The rear disc of a centrifugal fan wheel joins six blades to the motor's rotor at 2,435 rpm. Heights are from the rotor flange's seating face, positive to the rear.

The flange is 132 mm across. It has a 105.96 mm spigot, 1.5 mm long, pointing to the inlet, and six M4 threads on a 116 mm circle. Centring must be within 0.05 mm; the complete rotor is balanced afterwards. The rotor cup, 102 mm across, passes through the disc; its open rim is at +6.3 mm.

The blades are welded on at +5.8 mm, from 83 to 156 mm radius. Each pulls outward with 300 N, shared with the front disc. Torque is 1.47 N·m and suction 30 N.

A fixed casting starts at +8.3 mm near the cup, and at +16.3 mm from 69 out to 87.5 mm radius. The wheel must stay within 360 mm diameter. Balancing clips with 2.4 mm legs need an edge to grip.

The fan may hang inlet down in spray, and no water may run into the cup. It is lifted overhead, so save weight. 20,000 a year.

Seat and blades lie at different heights, so the disc is dished: its centre sits on the flange and its outer part 7 mm further back. I press it from 1.2 mm 5052-H32, which welds well and resists spray. Steel of the same gauge would weigh 2.9 times as much.

The centre is flat to 66.5 mm radius, just past the flange's edge. The dish ends at 82.5 mm, just inside the blades, so they stand on flat sheet. The 106 mm bore has 0.04 mm of play on the spigot and is finished after welding, which distorts the sheet. The spigot does the centring, so the screw holes can be 4.8 mm.

Hanging inlet down, the dish would fill and spill over the cup's rim at +6.3 mm. Six 9 mm holes centred on the flange's edge, between the screws, drain it first.

The outer edge turns back into a rim of 318 mm diameter, which stiffens the disc. It is 7.5 mm high; above the 5 mm bend, 2.5 mm stay straight for the clips.

The part in OpenSCAD (millimetres):

```openscad
// Back plate. The rotor flange's seating face is at z = 97.7 (DISH_Z + SHEET); z points to the rear.

$fn = 96;

SHEET = 1.2;
RIM_R = 159;
RIM_H = 7.5;
RIM_BEND = 5;
PLATE_Z = 103.5;
DISH_Z = 96.5;
DISH_R = [68, 81];
DISH_BEND = 6;
PILOT_D = 106;
DISH_DRAIN_D = 9;  // at the rotor flange's edge, between the screws; they empty the back plate below the cup's rim
RING_D = 132;
WHEEL_SCREWS = 6;
WHEEL_SCREW_R = 58;
WHEEL_HOLE_D = 4.8;

TURN_FN = 240;  // facets around the fan's axis
ARC_STEP = 7.5;  // degrees per facet in the section's bends
eps = 0.1;

function unit(v) = v / norm(v);
function xy(p) = [p[0], p[1]];
function reversed(list) = [for (i = [len(list) - 1 : -1 : 0]) list[i]];

// The arc that rounds corner p between its neighbours a and b.
function bend(a, p, b, radius) =
    let (
        u = unit(a - p),
        v = unit(b - p),
        half = acos(u * v) / 2,
        centre = p + unit(u + v) * radius / sin(half),
        from = p + u * radius / tan(half) - centre,
        start = atan2(from[1], from[0]),
        sweep = (180 - 2 * half) * sign(cross(-u, v)),
        steps = ceil(abs(sweep) / ARC_STEP)
    )
    [for (k = [0 : steps])
        let (angle = start + sweep * k / steps)
        centre + radius * [cos(angle), sin(angle)]];

// A face through corners [x, y] or [x, y, radius].
module outline(points) {
    n = len(points);
    polygon([
        for (i = [0 : n - 1])
            let (p = points[i])
            each len(p) == 3
                ? bend(xy(points[(i + n - 1) % n]), xy(p), xy(points[(i + 1) % n]), p[2])
                : [p]
    ]);
}

// Revolves corners [r, z] or [r, z, radius] about the fan's axis.
module turned(points) {
    rotate_extrude($fn = TURN_FN) outline(points);
}

// Round posts on a circle of radius r, from z upward.
module posts(r, count, d, z, height, start = 0) {
    for (k = [0 : count - 1])
        rotate([0, 0, start + k * 360 / count])
            translate([r, 0, z])
                cylinder(d = d, h = height);
}

// The back plate's section, t behind its air side.
function plate_line(t) = [
    [PILOT_D / 2, DISH_Z + t],
    [DISH_R[0] - t / 4, DISH_Z + t, DISH_BEND - t],
    [DISH_R[1] - t / 4, PLATE_Z + t, DISH_BEND + t],
    [RIM_R - t, PLATE_Z + t, RIM_BEND - t],
    [RIM_R - t, PLATE_Z + RIM_H]
];

module plate() {
    difference() {
        turned(concat(plate_line(0), reversed(plate_line(SHEET))));
        posts(WHEEL_SCREW_R, WHEEL_SCREWS, WHEEL_HOLE_D, DISH_Z - eps, SHEET + 2 * eps);
        posts(RING_D / 2, WHEEL_SCREWS, DISH_DRAIN_D, DISH_Z - eps, PLATE_Z - DISH_Z + eps,
              start = 180 / WHEEL_SCREWS);
    }
}

plate();
```
